A pushrod with a standard 4.75 mm ball link snaps on to this ball, which is bolted to the plastic arm of a tail servo. The arm is 2.2 mm thick with a 2.02 mm hole, countersunk 0.2 mm at the top, and an M2 nut 1.6 mm high goes underneath. The rod pulls across the ball, in reversing strokes, with up to 23 N. The link must be able to tilt, and the ball has to be held from above while the nut is tightened. It lives outdoors and should not rust or wear loose. We use 30,000 a year.

Rust and wear in the link point to stainless steel, and 303 turns well. The ball's centre is 3 mm above the arm. A waisted neck, 2.8 mm at its thinnest, gives the link room to tilt, and a 3.8 mm flange spreads the load on the plastic.

The critical place is where the stud meets the flange. There 23 N x 3 mm bends a 2 mm shank with about 88 MPa. A thread at that point, about 1.5 mm at its core, would see over 200 MPa, which its sharp root about doubles, and would crack in time under the reversing strokes. So the top 1.4 mm of the stud stays plain, bears in the arm's hole, and has a 0.2 mm root radius that fits the countersink.

The stud is 4.4 mm long: arm, nut and 0.6 mm to spare. The ball's flat top has a 1.5 mm hexagon socket, 1.3 mm deep, which ends above the neck and doesn't weaken it. It is turned from bar, and the socket is drilled and broached afterwards.

The part in OpenSCAD (millimetres):

```openscad
// Link ball. From the face that bears on the horn.

$fn = 96;
eps = 0.01;

LEAD_IN = 0.3;
// for a 4.75 ball link
BALL_D = 4.75;
BALL_Z = 3;
BALL_TOP = 4.9;
BALL_NECK_R = 0.5;
BALL_FLANGE_D = 3.8;
BALL_STUD_D = 2;
BALL_STUD_L = 4.4;
BALL_ROOT_R = 0.2;
BALL_DRILL_DEPTH = 1.8;
HEX_KEY = 1.5;
HEX_DEPTH = 1.3;
HEX_SINK_D = 1.9;

flange_r = BALL_FLANGE_D / 2;
stud_r = BALL_STUD_D / 2;
reach = BALL_D / 2 + BALL_NECK_R;
drop = sqrt(pow(reach, 2) - pow(flange_r, 2));

// Angles at which the neck runs into the ball, and the ball into its flat top.
neck_angle = acos(flange_r / reach);
top_angle = asin((BALL_TOP - BALL_Z) / (BALL_D / 2));

// Points of an arc, without its first.
function arc(centre, r, from, to) =
    let (n = ceil($fn * abs(to - from) / 360))
    [for (i = [1:n])
        let (a = from + (to - from) * i / n)
        centre + r * [cos(a), sin(a)]];

module profile() {
    polygon(concat(
        [
            [0, BALL_TOP],
            [0, -BALL_STUD_L],
            [stud_r - LEAD_IN, -BALL_STUD_L],
            [stud_r, LEAD_IN - BALL_STUD_L],
            [stud_r, -BALL_ROOT_R]
        ],
        arc([stud_r + BALL_ROOT_R, -BALL_ROOT_R], BALL_ROOT_R, 180, 90),
        [
            [flange_r, 0],
            [flange_r, BALL_Z - drop - BALL_NECK_R]
        ],
        arc([flange_r, BALL_Z - drop], BALL_NECK_R, 270, 180 - neck_angle),
        arc([0, BALL_Z], BALL_D / 2, -neck_angle, top_angle)
    ));
}

module hex_socket() {
    translate([0, 0, -HEX_DEPTH])
        cylinder(r = HEX_KEY / 2 / cos(30), h = HEX_DEPTH + eps, $fn = 6);

    // drill, its facets parallel to the flats of the hex
    translate([0, 0, -BALL_DRILL_DEPTH])
        rotate([0, 0, 180 / $fn])
            cylinder(d = HEX_KEY, h = BALL_DRILL_DEPTH + eps);

    // 90 degree countersink
    translate([0, 0, -HEX_SINK_D / 2])
        cylinder(r1 = 0, r2 = HEX_SINK_D / 2 + eps, h = HEX_SINK_D / 2 + eps);
}

module ball() {
    difference() {
        rotate_extrude() profile();
        translate([0, 0, BALL_TOP]) hex_socket();
    }
}

ball();
```
